Around the window of a robot's zoom camera, a black plate covers the frame. A wiper blade runs across it. Datum: the frame's centre.

- Recess in the aluminium frame: 3 mm deep, a 90 mm circle with flats 80 mm apart. The plate is bonded in and must end flush.
- Window: 48 mm diameter, 5 mm above the datum.
- Four countersunk M3 screws on 68 × 44 mm, with heads 6.7 mm across, must stay within reach of a driver.
- Wiper shaft: 4 mm, 34 mm below the datum, through a 6 mm hole; its rubber cap, 12 mm across, is bonded to the plate's face over that hole.
- A port of 3 mm is wanted 10 mm to the side and 38 mm above. The frame has no hole there: behind the recess it is 5 mm of solid aluminium.
- Outdoors in sun and rain, with temperature swings of 40 degrees.
- 120 a year.

Black acrylic sheet comes 3 mm thick, which fills the recess without any machining of the face, and it bears sunlight well. It must be extruded sheet, which is true to about 0.15 mm; cast sheet can be 0.7 mm off and stand proud under the blade. A laser cuts the outline and all openings in one pass, with no tool to pay for.

The outline stays 0.3 mm inside the recess all round. Over 90 mm and 40 degrees acrylic grows about 0.17 mm more than the aluminium, so it can't jam. The window's hole is 48.4 mm, for the same reason.

At the four screws the plate has slots 7.2 mm wide, open to the edge. They clear the 6.7 mm heads, so the frame can come off with the plate still bonded to it. Closed holes would leave thin, brittle bridges at the rim. The 6 mm hole clears the wiper's shaft by 1 mm all round, and the rubber cap is bonded over it.

The 3 mm port is cut as asked, but it ends on solid aluminium and serves nothing until the frame has a hole there too. The frame's designer is therefore asked for a 3 mm hole in line with it, through the 5 mm behind the recess, drilled before the plate is bonded in. That hole opens into the camera's housing, so it also needs a seal against rain, from behind.

CAD program (build123d, mm):

```python
"""Zoom mask."""

from math import atan2, degrees, hypot
from build123d import *

POD_R = 48
POD_FLAT = 43
POD_PORTS = (68, 44)
BEZEL_RIM = 3
GLASS_D = 48
GLASS_T = 3
LENS_Z = 5
PORT_AT = (10, 38)
PORT_D = 3
WIPER_Z = -34
SIDES = (-1, 1)


def sunk(places, depth):
    return [p * Pos(0, 0, -depth) for p in places]


def rod(d, z0, z1, places=(Location(),), mode=Mode.ADD):
    with Locations(*sunk(places, -(z0 + z1) / 2)):
        Cylinder(d / 2, abs(z1 - z0), mode=mode)


def block(xs, ys, zs, radius=0, along=Axis.Z, places=(Location(),), mode=Mode.ADD):
    """A box between the limits given, its edges along one axis rounded."""
    box = Solid.make_box(*(abs(b - a) for a, b in (xs, ys, zs)), Plane((min(xs), min(ys), min(zs))))
    with Locations(*places):
        add(box.fillet(radius, box.edges().filter_by(along)) if radius else box, mode=mode)


def span(size, centre=0):
    return centre - size / 2, centre + size / 2


def drill(places, d, depth, above=0):
    rod(d, -depth, above, places, Mode.SUBTRACT)


POD_BOSSES = [Rot(0, 0, degrees(atan2(b * POD_PORTS[1], a * POD_PORTS[0]))) * Pos(hypot(*POD_PORTS) / 2, 0) for a in SIDES for b in SIDES]


def pod_face(inset=0):
    """The frame's round outline with its two flats, moved inward by inset."""
    with BuildSketch(mode=Mode.PRIVATE) as sketch:
        Circle(POD_R - inset)
        Rectangle(2 * (POD_FLAT - inset), 2 * POD_R + 2, mode=Mode.INTERSECT)
    return sketch.sketch


def mask(window):
    extrude(pod_face(BEZEL_RIM + 0.3), GLASS_T)
    drill([Pos(0, LENS_Z, GLASS_T)], window + 0.4, GLASS_T)
    block((-3.6, 12), span(7.2), (0, GLASS_T), 3.5, places=POD_BOSSES, mode=Mode.SUBTRACT)  # the frame's screws pass here


with BuildPart() as part:
    mask(GLASS_D)
    drill([Pos(0, WIPER_Z, GLASS_T)], 6, GLASS_T)
    drill([Pos(*PORT_AT, GLASS_T)], PORT_D, GLASS_T)

result = part.part
```
